Most incubators leave the factory without the optional interface card, and its opening in the connection panel then has to be shut.

Positions from the opening's centre, on a flat upright panel:
- The opening is 30 mm wide and 56 mm high.
- M3 nuts are fixed in the panel 21 mm to each side, 20 mm above and 20 mm below. Screw heads are 5.6 mm across.
- The panel shows through a window in the outer cover, whose edges lie 31 mm to one side and 35 mm to the other. The plate must go on and come off through it.
- Small holes, 2.5 mm across, lie 52 mm above and 42 mm below and stay open.
- Live wiring runs behind: no gap for a finger, and removal only with a tool.
- It bears nothing but a push of the hand.
- One for each cabinet, 3,000 a year.

A flat plate does the whole job, laser cut from 1 mm galvanised steel and powder coated. It lies on the panel all round the opening and is held near all four corners of it, so a hand's push has little free span to bend.

The plate is 54 × 79 mm. It laps the opening by 12 mm at each side and 11.5 mm above and below, so no gap opens. The width leaves 4 mm to the nearer edge of the window, enough to lift the plate out with the cover in place. The lower edge stops 1.2 mm short of the small hole below.

Four 3.4 mm holes give the M3 screws 0.2 mm of play all round, which takes up small errors in where the nuts sit. Each keeps 4.3 mm of metal to the plate's side. The screws need a driver, as the wiring behind demands. A loose wire behind could make the plate live, and plain screw heads, which bear on its powder coat, would give it no sure earth. One of the screws therefore has an M3 toothed washer under its head, which bites through the coat and joins the plate through screw and nut to the earthed panel. Whenever the plate has been off, the washer must go back with it. The corners are rounded to 2 mm.

The part in CadQuery (millimetres):

```python
"""Blanking plate, drawn where it sits in the cabinet.

The opening's centre is at (-254, -31, 573) on the panel's outer face; z is up, and -x points out of the panel.
"""

import cadquery as cq

T = 1
COVER_X = 255

PANEL_X = COVER_X - T

plate = (
    cq.Workplane("YZ", origin=(-PANEL_X, -31, 573))
    .rect(54, 79)
    .extrude(-T)
    .edges("|X")
    .fillet(2)
    .faces("<X")
    .workplane()
    .rarray(2 * 21, 2 * 20, 2, 2)
    .hole(3.4)  # a toothed washer under one screw's head earths the plate
)

result = plate
```
